- The part ties together the two sheet skins of a hollow end plate, so that they bend as one. The end plate belongs to a tracked cleaning robot.
- The skins' inner faces are 20 mm apart.
- Four M5 bolts cross the gap on one level line, at 68 and 168 mm either side of the middle. Each runs in an 8 mm hollow pin, inside a spacer 12 mm across that is cut to the length this part leaves for it.
- Room, measured from the bolt line: 10 mm above, 18 mm below, and 195 mm to either side of the middle.
- Load: 104 N m, bending the plate sideways across the outer bolts. The skins' centres are 22.5 mm apart.
- Outdoor, wet, 0 to 50 °C.
- 120 a year.

The skins try to slide along each other, so the part must carry shear between them. The moment gives 104 / 0.336 = 310 N across the plate, or 310 / 22.5 = 14 N per mm of length. A 2 mm web carries that at 6.9 MPa.

Standard 20 x 20 x 2 channel in 6063 fits the 20 mm gap as it comes. Its two flanges lie against the skins and its web joins them. It only needs sawing to 360 mm and drilling, with no tooling.

The holes are 8.5 mm, so the hollow pins pass through both flanges. They sit 9 mm from the channel's back. A 12 mm spacer then clears the web by 1 mm and drops in from the open side. The back ends 9 mm above the bolts and the flanges 11 mm below, inside the room given. The ends run 12 mm past the outer bolts.

The model, in CadQuery:

```python
"""Top spar."""

import cadquery as cq

CLEAR = {3: 3.4, 4: 4.5, 5: 5.5, 6: 6.6, 8: 8.5}
TUBE_H = 112
CORE_T = 20
SPAR_H = 20
SPAR_WALL = 2
SPAR_EYE = 9
TOP_SPAR = (-180, 180)
TANK_BOLTS = [(y, TUBE_H + h) for y in (-168, -68, 68, 168) for h in (-56, 56)]
TOP_BOLTS = TANK_BOLTS[1::2]


def spar(ends, bolts):
    """x along the bolt line from its middle, z from the channel's back. The top spar is drawn upside down: in the end plate its back is on top."""
    length = ends[1] - ends[0]
    channel = cq.Workplane("XY", origin=(ends[0], 0, 0)).box(
        length, CORE_T, SPAR_H, centered=(False, True, False)
    )
    inside = cq.Workplane("XY", origin=(ends[0], 0, SPAR_WALL)).box(
        length, SPAR_INSIDE, SPAR_H, centered=(False, True, False)
    )
    eyes = (
        cq.Workplane("XZ")
        .pushPoints([(y, SPAR_EYE) for y, _ in bolts])
        .circle(CLEAR[8] / 2)
        .extrude(CORE_T, both=True)
    )
    return channel.cut(inside).cut(eyes)


SPAR_INSIDE = CORE_T - 2 * SPAR_WALL


def make_top_spar():
    return spar(TOP_SPAR, TOP_BOLTS)


result = make_top_spar()
```
